The floor and back of a charging dock, closing its hollow body. X is sideways, Y rearward, Z up from the deck, in mm.

- Body: inside half width 148 at the floor, 144 at Z 92 and 136 at Z 197; front inside at Y −89, its corners rounded to 19. Its rear is cut by a plane that meets Z 1.5 at Y 80 and rises at 60° to about Z 197.
- Body's screw bosses end at (±110, −58, 62.5), (±60, 68, 84.5) and (±70, 168, 190.5).
- Two legs plug in from behind and below: ends 36 × 22 at Y 84, top at Z 28, and 12 × 22 at Y 138, top at Z 118. Outer faces at X ±128. A 3.5 mm screw goes down into each end, at X ±122.25. Each leg stands on a foot of its own at Y 276.
- Charging board: holes at (±55, −77) and (±55, −43).
- Power jack: 8 mm thread, upright, at (0, 104).
- Drain spouts, 9 mm across, at (±60, 10).
- Rubber feet, 14 mm across, at (±130, −72) and (±130, 52).

A dripping 200 N robot stands on the dock, in the sun. 100,000 a year.

Every neighbour here joins from straight below or straight above, so I let everything point one way. Floor and sloping back are one 2.5 mm skin, and all sockets are pockets pushed up into it. The 60° slope is ample draft, and the injection mould opens vertically without a slide. ASA stands the sun.

Six tapered pockets reach up to the body's bosses. The robot's weight comes down through those bosses in compression, 33 N on each on average, and the screws only hold the parts together.

The leg sockets have 0.3 mm of play on each side, and the upper ones' ceilings take the legs' thrust. All four sockets are open behind, and the load on a leg's foot swings its lower end down and out, so there the screw carries load too. If each leg bore a quarter of the robot, 50 N at 138 mm behind the upper socket would pull 50 × 138 / 54 = 128 N on the lower screw, and a 3.5 mm screw holds several times that. The jack hangs in the ceiling of its own pocket, at Z 74, so its plug goes in from below and stays under cover.

Inside, four posts lift the charging board to Z 13, above any drips. Three low ribs stiffen the floor between the feet. The spouts pass through 10.5 mm holes. The edge stays 0.3 mm inside the body's walls.

The part in CadQuery (millimetres):

```python
"""Dock back."""

import math
import cadquery as cq

DRAFT = math.tan(math.radians(1))
FINE_DRAFT = 0.6  # degrees, on bosses, ribs and bores
WALL = 2.5
COVE, SMALL_COVE = WALL / 2, 1  # radii in the hidden corners where walls meet
PILOT = 0.8  # of a thread-forming screw's diameter
SMALL = 2.9
MEDIUM = 3.5
LEAN = 60
DOCKED_AXLE_HEIGHT = 104
WHEELBASE = 320
AXLE_Z = 65.5
DOCK_WALL, DOCK_HALF, DOCK_FRONT, DOCK_CORNER = 2.8, 151, -92, 22
DOCK_FLOOR_Z = 1.5
DOCK_LEVELS = [(-5, -0.1, -0.1), (43, 0.8, 0.8), (92, 4, 21), (240, 15, 25)]  # height, and how far sides and front have come in
PANEL_BACK = -55
PANEL_END = 20
SPOUTS, SPOUT_D = [(60, 10)], 9  # drain what drips from the robot into the body's top
DOCK_SCREWS = [(110, -58, 60), (60, 68, 82), (70, 168, 188)]  # x, y and the height of the seat
LEG_X, LEG_WIDTH, STRUT_WIDTH, LEG_RECESS = 128, 36, 12, 4.5  # LEG_X is the legs' outer face, and LEG_RECESS how far inside it their web lies
LEG_SEATS = [(84, 28, LEG_WIDTH), (138, 118, STRUT_WIDTH)]  # y, z and width of the two sockets
JACK = (0, 104, 74)
SENDER_Y = -60
SENDER_Z = 13
SENDER_SCREWS = [(x, y) for x in (-55, 55) for y in (-17, 17)]


def both_sides(points):
    return [(side * x, *rest) for x, *rest in points for side in (1, -1)]


def oblong(width, length, radius, center, inset=0.0):
    """A rectangle with rounded corners, moved inward by inset, as a wire around center."""
    x, y, r = width / 2 - inset, length / 2 - inset, max(radius - inset, 0.2)
    return (
        cq.Workplane("XY", origin=center)
        .moveTo(x, r - y)
        .lineTo(x, y - r)
        .tangentArcPoint((x - r, y), relative=False)
        .lineTo(r - x, y)
        .tangentArcPoint((-x, y - r), relative=False)
        .lineTo(-x, r - y)
        .tangentArcPoint((r - x, -y), relative=False)
        .lineTo(x - r, -y)
        .tangentArcPoint((x, r - y), relative=False)
        .close()
        .val()
    )


def drafted(width, length, radius, x, y, root, tip, inset=0.0):
    """The oblong at height root, narrowing toward height tip."""
    levels = [(root, inset), (tip, inset + DRAFT * abs(tip - root))]
    return cq.Solid.makeLoft([oblong(width, length, radius, (x, y, z), i) for z, i in levels], True)


def rod(x, y, d, z0, z1):
    return cq.Workplane("XY", origin=(x, y, z0)).circle(d / 2).extrude(z1 - z0)


# the robot's frame on the dock
DOCKED = (
    cq.Location((0, 0, DOCKED_AXLE_HEIGHT))
    * cq.Location((0, 0, 0), (1, 0, 0), LEAN)
    * cq.Location((0, WHEELBASE / 2, -AXLE_Z))
)


def leaning(y0, y1, z0, z1):
    """A slab in the docked robot's frame."""
    return cq.Solid.makeBox(400, y1 - y0, z1 - z0, cq.Vector(-200, y0, z0)).moved(DOCKED)


def dock_walls(t):
    return cq.Solid.makeLoft(
        [
            oblong(2 * (DOCK_HALF - side), 400, DOCK_CORNER, (0, DOCK_FRONT + front + 200, z), t)
            for z, side, front in DOCK_LEVELS
        ],
        True,
    )


LEG_WEB_X = LEG_X - LEG_RECESS - WALL / 2


def dock_back_form(t):
    """All that lies inside the dock's floor and back, t from their outer face."""
    pockets = [
        cq.Solid.makeCone(6.25 + t * 0.8, 4.75 + t * 0.8, z + t + 5, cq.Vector(x, y, -5))
        for x, y, z in both_sides(DOCK_SCREWS)
    ]
    pockets += [
        drafted(width + 0.6, 22.6, 1, side * (LEG_X - width / 2), y, -5, z + t, inset=-t - DRAFT * (z + 5))
        for y, z, width in LEG_SEATS
        for side in (1, -1)
    ]
    pockets.append(drafted(24, 22, 5, JACK[0], JACK[1], -5, JACK[2] + t, inset=-t - 1))
    form = (
        cq.Workplane("XY", origin=(0, 70, DOCK_FLOOR_Z + t))
        .box(380, 380, 260 - DOCK_FLOOR_Z - t, centered=(True, True, False))
        .cut(leaning(-300, 200, -300, PANEL_BACK + t))
    )
    for pocket in pockets:
        form = form.cut(pocket)
    return form


floor = DOCK_FLOOR_Z + WALL

# the room above the floor and before the back, rounded where these meet each other and the pockets
room = dock_back_form(WALL)
backward = cq.Vector(0, math.sin(math.radians(LEAN)), -math.cos(math.radians(LEAN)))
room = (
    room.faces("<Z")
    .add(room.faces(cq.selectors.DirectionSelector(backward)))
    .edges(cq.selectors.BoxSelector((-189, -119, 0), (189, 225, 200)))
    .fillet(SMALL_COVE)
)

back = (
    dock_back_form(0)
    .intersect(cq.Workplane(obj=dock_walls(DOCK_WALL + 0.3)))
    .cut(room)
    .cut(leaning(PANEL_END - DOCK_WALL - 0.3, 200, -150, 150))
)
back = back.faces(">Z").edges("not |X").fillet(COVE)  # its upper corners clear the body's coves

# posts for the sender, and ribs across the floor
posts = [(x, SENDER_Y + y) for x, y in SENDER_SCREWS]
post_height = SENDER_Z - floor + 1
post_root = 6.2 / 2 + post_height * math.tan(math.radians(FINE_DRAFT))
base = cq.Workplane("XY", origin=(0, 0, floor - 1))
back = back.union(base.pushPoints(posts).circle(post_root).extrude(post_height, taper=FINE_DRAFT))
for y in (-20, -2, 40):
    back = back.union(
        cq.Workplane("XY", origin=(0, y, floor - 1)).rect(270, 1.8).extrude(8, taper=FINE_DRAFT)
    )

# the hole for a thread-forming screw, with its lead-in
r = PILOT * SMALL / 2
pilot = (
    cq.Workplane("XZ")
    .polyline(
        [
            (0, SENDER_Z + 1),
            (r + 0.4, SENDER_Z + 1),
            (r + 0.4, SENDER_Z),
            (r, SENDER_Z - 0.6),
            (r - 0.009 * (SENDER_Z - floor), floor),
            (0, floor),
        ]
    )
    .close()
    .revolve(360, (0, 0, 0), (0, 1, 0))
)
for x, y in posts:
    back = back.cut(pilot.translate((x, y, 0)))

# clearance holes in the seats of the dock's and the legs' screws
for x, y, z in both_sides(DOCK_SCREWS + [(LEG_WEB_X, y, z) for y, z, _ in LEG_SEATS]):
    back = back.cut(rod(x, y, MEDIUM + 0.4, z - 1, z + 4))
back = back.cut(rod(JACK[0], JACK[1], 8.2, JACK[2] - 1, JACK[2] + 4))

spouts = (
    cq.Workplane("XY")
    .pushPoints(both_sides(SPOUTS))
    .circle((SPOUT_D + 1.5) / 2)
    .extrude(floor + 1, taper=-FINE_DRAFT)
)
result = back.cut(spouts)
```
